- The lower half of a petrol tank that sits above a generator's engine.
- It must hold at least 5 litres below the seam and drain through an M14 weld nipple, 20 mm across with a 6 mm bore, at (-205, 0).
- Datum: the tank's centre, in the plane of the seam; x along the machine, y to the back, z up.
- The upper half has a flat flange of 530 × 406 mm and walls of 478 × 372 mm. Both halves share four 13 mm grommet holes at (±254, ±186.5).
- Below lies the spark plug, its seat at (-105, 86, -129). Its axis leans 30° from the vertical to the back. A spanner 28 mm across needs 110 mm of free length from the seat.
- Hot air from the engine, shaking, rain.
- 50,000 a year.

Volume wants a deep floor, and the spark plug wants a high one. A floor 36 mm below the flange gives about 474 × 368 × 36 mm, or 6 litres after the recess is taken off. But the spanner would then have only some 99 mm.

So the floor is raised by 22 mm just where the plug's axis meets it, round a centre at x = -105, y = 155. That gives the spanner about 124 mm. The recess has a 30° slope and 25 mm radii, so the sheet flows into it in the same draw.

The material is 0.8 mm DC01, drawn with 4° walls and 8 mm floor edges, then trimmed and pierced. The flange matches the upper half and is seam welded to it, inside the bolt holes. The rest of the floor is flat, so the nipple can be welded over an 8 mm hole. The thread and seal face are masked when the tank is coated.

CAD program (CadQuery, mm):

```python
"""Tank bottom, drawn upside down: z points down and y to the front. z = 0 is the flange's underside, 0.8 mm below the seam."""

from math import radians, tan
import cadquery as cq

FRAME_X = 280
FRAME_Y = 212.5
TANK_T, TANK_SIZE, TANK_CORNER, TANK_DRAFT = 0.8, (478, 372), 24, 4
TANK_FLANGE = (530, 406)
TANK_DOWN = 36  # holds about 6 litres below the seam
RECESS_Y, RECESS_R, RECESS_DEEP, RECESS_SLOPE = 155, 28, 22, 30  # over the spark plug
TANK_BOLT_X = FRAME_X - 26
TANK_BOLT_Y = FRAME_Y - 26
GROMMET_D = 13
OUTLET_X = -205
OUTLET_BORE = 6
CYLINDER_X = -105


def pan(size, corner, depth, edge, draft, inset, foot, crown):
    """What a drawn or moulded wall encloses, inset from its outer face; with a foot radius it stands on a flat flange."""
    x, y = size
    d = inset * tan(radians(45 - draft / 2))
    outline = cq.Sketch().rect(x - 2 * d, y - 2 * d).vertices().fillet(corner - d)
    p = (
        cq.Workplane("XY", origin=(0, 0, -inset))
        .placeSketch(outline)
        .extrude(depth, taper=draft)
        .intersect(crown)
    )
    sides = p.faces().filter(lambda f: 0 <= f.normalAt().z < 0.5)
    p = sides.edges().filter(lambda e: e.BoundingBox().zmin > 1).fillet(edge - inset)

    flange = cq.Workplane("XY", origin=(0, 0, -inset - 20)).box(
        x + 120, y + 120, 20, centered=(True, True, False)
    )
    around_foot = cq.selectors.BoxSelector(
        (-x / 2 - 10, -y / 2 - 10, -inset - 0.5),
        (x / 2 + 10, y / 2 + 10, -inset + 0.5),
        boundingbox=True,
    )
    return p.union(flange).edges(around_foot).fillet(foot + inset)


TANK_BOLTS = [(x * TANK_BOLT_X, y * TANK_BOLT_Y) for x, y in ((1, 1), (-1, 1), (-1, -1), (1, -1))]


def tank_bottom_form(inset):
    """The floor has a recess at the back, where the spanner goes onto the spark plug."""
    floor, r = TANK_DOWN - inset, RECESS_R + inset * tan(radians(RECESS_SLOPE / 2))
    rim, far = r + RECESS_DEEP / tan(radians(RECESS_SLOPE)), TANK_SIZE[0] + 50
    section = (
        cq.Sketch()
        .polygon([
            (0, -10),
            (far, -10),
            (far, floor),
            (rim, floor),
            (r, floor - RECESS_DEEP),
            (0, floor - RECESS_DEEP),
            (0, -10),
        ])
        .vertices(cq.selectors.NearestToPointSelector((r, floor - RECESS_DEEP, 0)))
        .fillet(25 + inset)
        .reset()
        .vertices(cq.selectors.NearestToPointSelector((rim, floor, 0)))
        .fillet(25 - inset)
        .reset()
    )
    crown = (
        cq.Workplane("XZ")
        .placeSketch(section)
        .revolve(360, (0, 0, 0), (0, 1, 0))
        .rotate((0, 0, 0), (0, 0, 1), -90)
        .translate((CYLINDER_X, -RECESS_Y, 0))
    )
    return pan(TANK_SIZE, TANK_CORNER, TANK_DOWN + 5, 8, TANK_DRAFT, inset, 4, crown)


TANK_BOTTOM_HOLES = [(OUTLET_X, 0, OUTLET_BORE + 2)] + [(*at, GROMMET_D) for at in TANK_BOLTS]

blank = cq.Workplane("XY").box(*TANK_FLANGE, 200).edges("|Z").fillet(14)
for x, y, d in TANK_BOTTOM_HOLES:
    blank = blank.cut(cq.Workplane("XY").center(x, y).circle(d / 2).extrude(101, both=True))

result = tank_bottom_form(0).cut(tank_bottom_form(TANK_T)).intersect(blank)
```
